Two battery blocks, 5.8 kg each, are strapped down side by side in a folded steel holder on a moving robot. Something has to lie between them and the holder's floor.
- The floor is a cross: one arm 70 mm wide and 161.6 mm long between its upturned ends, the other 90 mm wide and 189.1 mm long.
- The inside bends at the arms' ends have a radius of 1.9 mm.
- Four M4 button heads stand on the floor, 7.6 mm across and 2.2 mm high, at (±25, ±50) from its centre; the 50 runs along the longer arm.
- The blocks must not touch the heads, slide or buzz.
- 150 a year.

The screw heads set the thickness: at 4 mm the blocks stand 1.8 mm clear of them. Rubber grips the cases and damps the buzz. The load is light, 114 N on some 200 cm², or about 6 kPa, so the mat hardly sinks.

It is cut flat from sheet by laser, which needs no die at this number. The outline follows the holder's cross, 155.5 × 70 mm and 90 × 183 mm, and ends about 3 mm short of each upturned end. Centred, that keeps it out of the 1.9 mm bends, where it would ride up and tilt a block. The four holes are 11 mm, 1.7 mm wider all round than the heads, so the mat drops over them without careful placing. Pushed over by all of that 1.7 mm, one end runs 0.55 mm into its bend and rises by less than 0.1 mm, too little to tilt a block. Corners are rounded to 3 mm.

The model, in CadQuery:

```python
"""Battery mat."""

import cadquery as cq

MAT_T = 4
HOLDER = (163.5, 191)
HOLDER_ARMS = (70, 90)
HOLDER_SCREWS = (50, 100)


mat = (
    cq.Workplane("XY")
    .rect(HOLDER[0] - 8, HOLDER_ARMS[0])
    .extrude(MAT_T)
    .union(cq.Workplane("XY").rect(HOLDER_ARMS[1], HOLDER[1] - 8).extrude(MAT_T))
    .edges("|Z")
    .fillet(3)
    .faces(">Z")
    .workplane(origin=(0, 0, 0))
    .rarray(*HOLDER_SCREWS, 2, 2)
    .hole(11)
)

result = mat
```
